This is the base of a dispenser that drops 210 mm bowls onto a belt. Datum: the bowls' axis and the base's underside; x points to the support.

- On the base stand twelve posts with M5 threads in their lower ends: four on a 236 mm circle from 0°, four on 256 from 45°, four on 248 at 29, 151, 209 and 331°.
- Four M3 studs: x -122 and 150, y ±122.
- A gearmotor above; its 8 mm shaft ends at the underside, x 165, y 0. It slides 3 mm either way along x, to tighten its toothed belt. Screw access from below at x 151 and 179, y 13 and -29.
- Support: upright face at x 214, 5.5 mm holes for M5 at y -120 and 65, 25 and 65 up; 12 mm cable hole at y -80, 42 up.
- A 1.5 mm cover, outside at x -152 and y ±150 and down to the underside, has 4.5 mm holes for M4 at x -102, 35 and 166, 30 up.

Stack, cover and mechanism weigh 13 kg. Wet cleaning; 100 a year.

Everything stands on this piece, so I make it a stiff tray: 3 mm stainless 304, laser-cut with all its floor holes in one setting, then bent.

The bowls fall through a 216 mm opening, 3 mm clear all round. The twelve posts are screwed from below through 5.5 mm holes. The M3 studs have tapped holes, and four 10 mm holes let the key through to the motor's screws. A 16 mm hole clears its shaft. Both sizes allow for the motor's slide: 3 mm off its middle, a 14 mm hole would leave the shaft 7 - 4 - 3 = 0 mm, and a 2.5 mm key would meet the edge of an 8 mm hole. At 16 mm the shaft keeps 8 - 4 - 3 = 1 mm, and at 10 mm the key's corners keep 5 - 3 - 1.4 = 0.6 mm.

The side towards the support is bent up 80 mm, to take both rows of M5. With the tray's 3 kg, 157 N x 0.214 m = 34 N m pulls there. Over the 40 mm between the rows that is 840 N, shared by two screws.

Two more sides stand 45 mm high. They stiffen the floor and carry the cover's screws, and lie 0.2 mm inside the cover's sheet so that it slides on. The fourth side stays flat, but the cover's wall stands 0.2 mm from its edge, so water runs out through the 216 mm opening.

The program shows the bent sheet alone; nuts and bars are pieces of their own, welded in after bending. The screws of support and cover pass through clearance holes in both sheets and would find no thread, so I have four M5 and six M4 stainless nuts welded over the holes inside the tray. The 45 mm sides end 0.1 mm short of the 80 mm one, which would leave the whole load to a single 3 mm fold. A 10 mm square stainless bar, from 6 to 45 mm up, is welded into each of these two corners to tie them.

CAD program (FreeCAD, mm):

```python
"""Dropper pan."""

import math
import FreeCAD as App
import Part
from FreeCAD import Vector

CLEAR = {2.5: 2.9, 3: 3.4, 4: 4.5, 5: 5.5, 6: 6.6, 8: 9, 10: 11}  # ISO 273 medium
SHEET, PLATE = 1.5, 3
X, Y, Z = Vector(1, 0, 0), Vector(0, 1, 0), Vector(0, 0, 1)


def circle(count, d, start=0):
    angles = [math.radians(start + 360 * k / count) for k in range(count)]
    return [Vector(d / 2 * math.cos(a), d / 2 * math.sin(a), 0) for a in angles]


WORM_HOLES = [Vector(x, y, 0) for x in (-13, 29) for y in (-14, 14)]
DROPPER_X = (-152, 214)
DROPPER_Y = 150
DROPPER_BACK = 82
DROP_HOLE = 216
RODS, SEPARATORS = circle(4, 236), circle(4, 256, 45)
BACK_IDLERS = [circle(1, 248, angle)[0] for angle in (29, 151, 209, 331)]  # the last four posts
KEEPER_PILLARS = [Vector(x, y, 0) for x in (-122, 150) for y in (-122, 122)]
DROPPER_MOTOR = App.Placement(Vector(165, 0, 0), App.Rotation(X, 180) * App.Rotation(Z, 90))
COVER_SCREWS = [(x, 30) for x in (-102, 35, 166)]
DROPPER_BOLTS = [(y, z) for y in (-120, 65) for z in (25, 65)]
DROPPER_PORT = (-80, 42)


def block(x0, x1, y0, y1, z0, z1):
    return Part.makeBox(x1 - x0, y1 - y0, z1 - z0, Vector(x0, y0, z0))


def drill(points, d, depth=PLATE, way=Z):
    return [Part.makeCylinder(d / 2, depth, point, way) for point in points]


def fold(centre, outward, along, t):
    """A quarter bend from the floor up to a flange, with inner radius t."""
    def at(r, angle):
        a = math.radians(angle)
        return centre + outward * (r * math.sin(a)) - Z * (r * math.cos(a))

    section = Part.Wire([
        Part.Arc(at(2 * t, 0), at(2 * t, 45), at(2 * t, 90)).toShape(),
        Part.LineSegment(at(2 * t, 90), at(t, 90)).toShape(),
        Part.Arc(at(t, 90), at(t, 45), at(t, 0)).toShape(),
        Part.LineSegment(at(t, 0), at(2 * t, 0)).toShape(),
    ])
    return Part.Face(section).extrude(along)


def tray(x0, x1, y0, y1, t, right, front, back):
    """A pan with outside sizes and its outer face at z = 0; flanges of these heights stand up."""
    bend, ear = 2 * t, t - 0.1
    b, c, d = x1 - bend, y0 + bend, y1 - bend
    floor = block(x0, b, c, d, 0, t)
    return floor.multiFuse([
        fold(Vector(b, c, bend), X, Y * (d - c), t),
        block(x1 - t, x1, c - ear, d + ear, bend, right),
        fold(Vector(x0, c, bend), Y * -1, X * (b - x0), t),
        block(x0, b + ear, y0, y0 + t, bend, front),
        fold(Vector(x0, d, bend), Y, X * (b - x0), t),
        block(x0, b + ear, y1 - t, y1, bend, back),
    ]).removeSplitter()


inset = SHEET + 0.2
side = DROPPER_Y - inset
pan = tray(DROPPER_X[0] + inset, DROPPER_X[1], -side, side, PLATE, right=DROPPER_BACK - 2, front=45, back=45)

holes = drill([Vector(0, 0, 0)], DROP_HOLE)
holes += drill(RODS + SEPARATORS + BACK_IDLERS, CLEAR[5])
holes += drill([DROPPER_MOTOR.Base], 16)  # clears the shaft wherever the motor slides
holes += drill([DROPPER_MOTOR.multVec(s) for s in WORM_HOLES], 10)  # for the key to the motor's screws, likewise
holes += drill(KEEPER_PILLARS, 3)
holes += drill([Vector(x, -side, z) for x, z in COVER_SCREWS], CLEAR[4], 2 * side, Y)  # through both side flanges
holes += drill([Vector(DROPPER_X[1] - PLATE, y, z) for y, z in DROPPER_BOLTS], CLEAR[5], way=X)
holes += drill([Vector(DROPPER_X[1] - PLATE, *DROPPER_PORT)], 12, way=X)

result = pan.cut(holes).removeSplitter()
Part.show(result)
```
